Design the end cap through which a robot's leg actuator passes its 8.2 kN of push and pull to a load cell. Measure from the face on which the cell bears. The cell has a 6 mm pilot on the axis, 8 mm long, from whose end three spring contacts reach on to the driver board, and two M5 threads, 9 mm to either side. The motor housing's end lies 11 mm inward: its bore is 51 mm, with four M4 threads at the corners of a square, on a 59 mm circle. A round driver board of 50.8 mm lies 14 mm inward, on the bracket of the motor's rear bearing. Both must be held down by the board's rim, which is free of parts outside 48 mm. Its two four-way sockets stand 13 mm from the axis, square to the cell's screws, and are plugged from outside with latching plugs. The actuator swings between frame plates 60 mm apart, in a dry thigh, whose shells are open at hip and knee. The yearly need is 400.

Push goes straight from the cell into the cap's face. Pull hangs on the two M5 screws, which are put in from inside. Their heads sit in 5 mm deep counterbores with 3 mm of metal below: 4,100 / (π × 8.5 × 3) is about 51 MPa in shear, which suits 7075. The floor is 8 mm thick round them.

A spigot of 50.92 mm centres the cap in the housing. It ends 1.2 mm short of the board, where a 1.5 mm O-ring is squeezed by a fifth and presses the rim down evenly, without a hard stop on the board. Inside it, a 48 mm bore leaves room for the board's parts.

Spigot, bore and pilot hole are turned, so they share one axis. The flange starts as a 67 mm disc and is milled to 55 mm across flats, which keeps the four screw corners and clears the frame plates by 2.5 mm a side. The two plug windows widen to one side, to reach each latch.

CAD program (CadQuery, mm):

```python
"""Heavy rear cap. Takes the load cell. Its flange seats on the housing, and its spigot presses an O-ring on board and bearing bracket.
The face on which the cell bears is at z = 26, and inward is +Z."""

import cadquery as cq

SLIP = 0.04
LEAD_IN = 0.5
CLEARANCE = {4: 4.5, 5: 5.5}
HEAD = {4: 7, 5: 8.5}  # ISO 4762, grade 12.9; every thread in metal takes threadlocker

CORD = 1.5
CORD_GAP = 1.2


def plug_window(origin):
    """For a Micro-Fit 2x2 socket, with room toward +u to press the plug's latch."""
    corners = [(-2.7, -2.9), (2.7, -2.9), (5.6, 0), (2.7, 2.9), (-2.7, 2.9)]
    return cq.Workplane("XY", origin=origin).polyline(corners).close().offset2D(2.5, "arc")


d, m, cap, wall, cell_m, stator = 54, 4, 26, 8, 5, 50
joint = cap + wall + 3  # where cap and housing meet
board = joint + 1.8 + CORD_GAP
room = stator + 1 - 2 * CORD
lug_d = d + m + 2 + HEAD[m]
plug_r = 13
pilot = 6  # of the load cell
cell_grip = wall - cell_m

spigot, face, floor = stator + 1 - 2 * SLIP, board - CORD_GAP, cap + wall


def level(z):
    return cq.Workplane("XY", origin=(0, 0, z))


square_flange = level(cap).rect(d + 1, d + 1).extrude(joint - cap)
flange = (
    level(cap)
    .circle(lug_d / 2)
    .extrude(joint - cap)
    .faces("<Z")
    .edges()
    .chamfer(LEAD_IN)
    .intersect(square_flange)
)
rim = level(floor).circle(spigot / 2).extrude(face - floor).faces(">Z").edges().chamfer(0.3)

part = (
    flange.union(rim)
    .cut(level(floor).circle(room / 2).extrude(face - floor))
    .cut(level(cap).circle(pilot / 2).extrude(wall))
)
part = (
    part.copyWorkplane(level(joint))
    .polarArray((d + m + 1) / 2, 45, 360, 4)
    .hole(CLEARANCE[m])
)
part = (
    part.copyWorkplane(level(floor))
    .polarArray((pilot + 2 * cell_m + 2) / 2, 0, 360, 2)
    .cboreHole(CLEARANCE[cell_m], HEAD[cell_m] + 1, wall - cell_grip)
)

window = plug_window((0, plug_r, cap)).extrude(wall)
for turn in (0, 180):
    part = part.cut(window.rotate((0, 0, 0), (0, 0, 1), turn))

result = part
```
